Three 92 mm fans draw about 340 m³/h of indoor air into a rack unit, and we need the guard in front of them, which no 12 mm finger may enter; we build 1,000 units a year. Taking the midline, front face and underside as datum, the fans stand 40 mm back at 0 and ±130 mm, 50 mm high, the side walls measure 429.6 mm over their outsides, the panel above begins at 105 mm, and two floor tabs touch the guard's back with M3 threads at ±187 mm, 7.3 mm high. Rack ears clamp its sides with M4 screws 11 mm back, 29.15 and 89.15 mm high, and two pull handles stand on it with M4 feet at ±201.5 mm, 21.65 and 96.65 mm high, each pulled forward with 200 N and backed by a steel angle that is screwed to the side wall.

I need a large open area in a finger-safe sheet. Hexagons 5.6 mm across flats at 7.1 mm pitch leave even webs of 1.5 mm and open 62 % of the field. At 6.5 mm across corners they stop a 12 mm finger. The 761 holes give 761 × 27.2 = 20,700 mm², so the air enters at 0.094 / 0.0207 = 4.5 m/s.

With that many equal holes the sheet is turret punched, then folded to a pan and powder coated. It is 1.5 mm galvanised steel.

The side flanges, 18 mm deep, wrap the walls and lie under the ears. A 12 mm return stiffens the top edge, which ends 0.5 mm below the panel above.

The handle feet stand outside the perforated field, on plain sheet. There the grille is only clamped between handle and angle, so the 200 N pull passes to the wall without bending it. The two M3 screws at the floor are countersunk, and one hexagon is left out at each.

The part in build123d (millimetres):

```python
"""Grille."""

import math
from build123d import *

SIDES = (-1, 1)
UP = (0, 0, 1)
FRONT = (0, -1, 0)
BACK = (0, 1, 0)
HANGING = (Align.CENTER, Align.CENTER, Align.MAX)
CLEAR = {2.5: 2.9, 3: 3.4, 4: 4.5, 5: 5.5, 6: 6.6, 8: 8.4, 10: 11, 12: 13.5}
SUNK_D, SUNK_HOLE = 6.72, 4.7  # seat of an ISO 10642 M3 head
T = 1.5  # sheet; its cut edges are brushed, and drawn square
R = 1.5  # inside bend radius
BEND = R + T
HEIGHT = 310.3
WIDTH = 433
HALF = WIDTH / 2
FIT = 0.2  # on each face of a side wall, for paint and the scatter of the bends
WALL = HALF - T - FIT  # outer face of a side wall
FLANGE = 18
RETURN = 12  # flanges at the seam
SEAM_Z, SEAM_GAP = 105, 0.5
FACE_SCREW_X = 187
GRILLE_SCREW_Z = 7.3
EAR_T = 2
EAR_Z = HEIGHT / 2
EAR_SCREW_Y, EAR_SCREW_Z = 11, (-126, -66, -25, 25, 66, 126)  # from the ear's middle
HANDLE_SPAN = 75
HANDLE_X, HANDLE_Z = 201.5, EAR_Z + sum(EAR_SCREW_Z[:2]) / 2
HEX_AF, HEX_PITCH = 5.6, 7.1
HEX_STEP = HEX_PITCH * math.cos(math.radians(30))  # between columns
GRILLE_COLUMNS, GRILLE_ROWS, GRILLE_MID = 61, 13, 52


def at(x=0, y=0, z=0, way=UP):
    """A place whose z axis points along way."""
    return Location(Plane((x, y, z), x_dir=(0, 1, 0) if way[0] else (1, 0, 0), z_dir=way))


def lifted(places, height):
    """The same places, further out along their axes."""
    return [place * Pos(0, 0, height) for place in places]


def on_walls(spots, x=WALL):
    return [at(s * x, y, z, (s, 0, 0)) for s in SIDES for y, z in spots]


BRACKET_SCREWS, EAR_SCREWS = (on_walls([(EAR_SCREW_Y, EAR_Z + z) for z in heights], HALF + EAR_T) for heights in (EAR_SCREW_Z[:2], EAR_SCREW_Z[2:]))
GRILLE_SCREWS = [at(s * FACE_SCREW_X, 0, GRILLE_SCREW_Z, FRONT) for s in SIDES]
HANDLE_FEET = [at(s * HANDLE_X, T, HANDLE_Z + e * HANDLE_SPAN / 2, BACK) for s in SIDES for e in SIDES]


def across(y):
    """The plane at y, with x to the right and z up; it looks to the front."""
    return Plane.XZ.offset(-y)


def folded(plane, path, thick=T, radius=R):
    """Section of a folded sheet. The path is one face; the metal lies to its left."""
    points = [Vector(p) for p in path]
    ways = [(b - a).normalized() for a, b in zip(points, points[1:])]
    lefts = [Vector(-w.Y, w.X) for w in ways]
    others = [p + (a + b) * (thick / (1 + a.dot(b))) for p, a, b in zip(points, lefts[:1] + lefts, lefts + lefts[-1:])]
    with BuildSketch(plane) as section:
        Polygon(*points, *reversed(others), align=None)
        for k in range(1, len(ways)):
            inner, outer = (others[k], points[k]) if ways[k - 1].cross(ways[k]).Z > 0 else (points[k], others[k])
            fillet(section.vertices().sort_by_distance(inner)[0], radius)
            fillet(section.vertices().sort_by_distance(outer)[0], radius + thick)
    return section.sketch


def honeycomb(y, columns, rows, middle, keep_off=()):
    """Perforates the sheet in front of y with columns of hexagons; every second column is a hole shorter."""
    spots = [((c - (columns - 1) / 2) * HEX_STEP, middle + (r - (rows - 1 - c % 2) / 2) * HEX_PITCH) for c in range(columns) for r in range(rows - c % 2)]
    hexagon = [Vector(HEX_AF / math.sqrt(3), 0, 0).rotate(Axis.Y, 60 * k) for k in range(6)]
    holes = [Wire.make_polygon([corner + (x, y, z) for corner in hexagon]) for x, z in spots if all(math.dist((x, z), screw) > HEX_PITCH for screw in keep_off)]
    with BuildSketch(across(y)) as field:
        with Locations((0, middle)):
            Rectangle((columns + 1) * HEX_STEP, rows * HEX_PITCH)
        for screw in keep_off:
            with Locations(screw):
                Circle(0.7 * HEX_PITCH, mode=Mode.SUBTRACT)
    extrude(field.sketch, T, mode=Mode.SUBTRACT)
    extrude(Face(field.sketch.wire(), holes), T, dir=FRONT)


def pierce(places, d, depth=T):
    """Holes from the face at each place into the metal."""
    with Locations(*places):
        Cylinder(d / 2, depth, align=HANGING, mode=Mode.SUBTRACT)


def countersink(places):
    pierce(places, SUNK_HOLE)
    with Locations(*places):
        Cone(SUNK_HOLE / 2, SUNK_D / 2, (SUNK_D - SUNK_HOLE) / 2, align=HANGING, mode=Mode.SUBTRACT)


def pan_section(z):
    """Plan of the front panel and the grille, which wrap round the side walls."""
    return folded(Plane.XY.offset(z), [(-HALF, FLANGE), (-HALF, 0), (HALF, 0), (HALF, FLANGE)])


top = SEAM_Z - SEAM_GAP
with BuildPart() as grille:
    extrude(pan_section(0), top - BEND)
    extrude(folded(Plane.YZ, [(RETURN, top), (0, top), (0, 0)]), HALF - BEND - 0.5, both=True)
    pierce(lifted(BRACKET_SCREWS, -EAR_T) + HANDLE_FEET, CLEAR[4])
    countersink(GRILLE_SCREWS)
    honeycomb(T, GRILLE_COLUMNS, GRILLE_ROWS, GRILLE_MID, [(s * FACE_SCREW_X, GRILLE_SCREW_Z) for s in SIDES])

result = grille.part
```
